- Covers hot tubes on a shaking stage, to stop draughts; the user wants to see them and lifts it off with one hand.
- Datum: the seat its rim stands on.
- Seat: a nest 130.5 × 89, with walls 10 high, notched at front and back for fingers.
- Three spring clips, 11 wide, press inward with about 4.5 N each, 5.5 above the seat: one in the middle of the right side, two at the back, 41 either side of centre.
- Under it: a block 113 × 78, whose middle rises to 25. Tubes stand up to 37 there.
- Shaking at 44 m/s²; only the clips hold it, so every gram counts.
- Up to 100 °C beneath; wiped with 70% ethanol.
- 1,500 a year.

Clear, tough and safe at 100 °C points to polycarbonate, moulded in a polished tool. A thermoformed cover would be cheaper to tool, but its wall thins at the corners, and the clip faces have to be true.

At the rim it is 129 × 86, which drops into the nest with play. The height is 39.5 with a 1.5 mm wall, so the ceiling is at 38, 1 mm over the tallest tube. It weighs about 50 g and needs 2.2 N to follow the stage, half of what one clip gives.

Where each clip presses, a channel 18 wide and 0.6 deep runs the full height, so the strip slides on a flat face as the lid goes in or out. At front and back, hollows 33 wide in the top 18 mm mark where to grip. The inside follows each step, which keeps the wall even and avoids sink marks. All sides have 1° of draft and no undercut.

The part in FreeCAD (millimetres):

```python
"""Lid."""

import math

import FreeCAD as App
import Part
from FreeCAD import Vector

DRAFT = 1
LID, LID_H, LID_WALL, LID_DENT, GRIP, CHANNEL = (129, 86), 39.5, 1.5, 0.6, (33, 18), 18  # closes over screw-cap tubes of 45
CLIP_X = 41
SLOPE = math.tan(math.radians(DRAFT))


def outline(inset, z):
    """The rounded rectangle of the walls at height z."""
    step = z * SLOPE
    x, y = LID[0] / 2 - inset - step, LID[1] / 2 - inset - step
    front, back = 2 - inset / 4 - step, 5.5 - inset - step
    corners = (
        (x - front, front - y, front, 270),
        (x - back, y - back, back, 0),
        (back - x, y - back, back, 90),
        (front - x, front - y, front, 180),
    )
    arcs = [Part.makeCircle(r, Vector(cx, cy, z), Vector(0, 0, 1), a, a + 90) for cx, cy, r, a in corners]
    edges = []
    for i, arc in enumerate(arcs):
        edges += [Part.makeLine(arcs[i - 1].Vertexes[-1].Point, arc.Vertexes[0].Point), arc]
    return Part.Wire(edges)


def upper_rim(part, height):
    """The edges where the faces that look up meet the walls."""
    return [e for e in part.Edges if e.CenterOfMass.z > height - 0.01]


def lid_shape(inset):
    def dent(turn, x, reach, width, bottom, r):
        """Where a wall steps in, up to the top."""
        low, high = bottom - inset, LID_H + 1
        wide = (width + 1 + 2 * inset) / 2
        narrow = wide - (high - low) * SLOPE
        points = [Vector(-narrow, low), Vector(narrow, low), Vector(wide, high), Vector(-wide, high)]
        d = Part.Face(Part.makePolygon(points + points[:1])).extrude(Vector(0, 0, 2))
        corners = [e for e in d.Edges if abs(e.CenterOfMass.z - 1) < 0.01 and e.CenterOfMass.y < low + 0.01]
        d = d.makeFillet(r + inset, corners)
        place = App.Placement(Vector(0, 0, 0), App.Rotation(Vector(0, 0, 1), turn)) * App.Placement(
            Vector(x, LID_DENT + inset - reach, 0), App.Rotation(Vector(1, 0, 0), 90 - DRAFT)
        )
        return d.transformed(place.toMatrix())

    height = LID_H - inset
    p = Part.makeLoft([outline(inset, 0), outline(inset, height)], True, True)
    p = p.makeFillet(0.5 if inset else 1, upper_rim(p, height))
    p = p.cut([dent(turn, 0, LID[1] / 2, GRIP[0], LID_H - GRIP[1], 5) for turn in (0, 180)])  # for the fingers
    p = p.cut([dent(turn, x, reach / 2, CHANNEL, -2, 1) for turn, x, reach in ((90, 0, LID[0]), (180, -CLIP_X, LID[1]), (180, CLIP_X, LID[1]))])
    return p


result = lid_shape(0).cut(lid_shape(LID_WALL)).removeSplitter()
Part.show(result)
```
